- Fixed part of a cargo drone's arm, between fuselage and fold hinge. The arm's leads run inside.
- Datum: x outward along the arm from the aircraft's centre; z up.
- Fuselage clamp: 40 mm bore, x = 76.5 to 147.5. A 4 mm peg enters from above at x = 126, reaching 2.5 mm below the 40 mm surface.
- Hinge socket: 40.1 mm bore, x = 245 to 296, bedded in epoxy. Two level M4 bolts cross it at x = 257 and 284; inside, each wears a sheath 36 mm long.
- A rubber seal in the fuselage wall grips it at x = 157 to 165.
- One arm in four also carries an antenna clamp for 40 mm at x = 210 to 224.
- Load: rotor lift of 118 N at x = 770.
- Outdoors, wet and dusty.
- The shop can't make composites.
- 4,000 a year.

Both neighbours fix the outside at 40 mm, so the wall and material are left to choose. Without composites, I take 6061-T6 tube, sawn, drilled in a jig and anodised against the wet.

The worst full section is at the clamp's outer edge: 118 N x 0.62 m = 73 N m. A 1.5 mm wall gives a section modulus of 1,683 mm³, so 44 MPa, far below yield. It also leaves a 37 mm bore, which just takes the 36 mm bolt sheaths.

The tube runs from x = 76 to 296: the clamp's full length at one end, the socket's floor at the other. The two 4.2 mm cross holes are level, so they lie on the neutral axis when lift bends the arm. The 4.2 mm peg hole goes through the top wall only. It has to be on top, but it sits inside the clamp.

The part in OpenSCAD (millimetres):

```openscad
// Inner tube.

$fn = 96;

BOLT_HOLE = 4.2;  // M4 bolts that carry shear
INNER_D = 40;
TUBE_WALL = 1.5;
INNER_FROM = 76;
INNER_TO = 296;
PEG_X = 126;  // clocks the inner tube
PEG_D = 4;
CROSS_BOLT_X = [257, 284];
eps = 0.01;

// A cylinder along x.
module barrel(d, x0, x1) {
    translate([x0, 0, 0])
        rotate([90, 0, 90])
            cylinder(d = d, h = x1 - x0);
}

difference() {
    barrel(INNER_D, INNER_FROM, INNER_TO);
    barrel(INNER_D - 2 * TUBE_WALL, INNER_FROM - eps, INNER_TO + eps);

    for (x = CROSS_BOLT_X)
        translate([x, 0, 0])
            rotate([90, 0, 0])
                cylinder(d = BOLT_HOLE, h = 2 * INNER_D, center = true);

    translate([PEG_X, 0, 0])
        cylinder(d = PEG_D + 0.2, h = INNER_D);
}
```
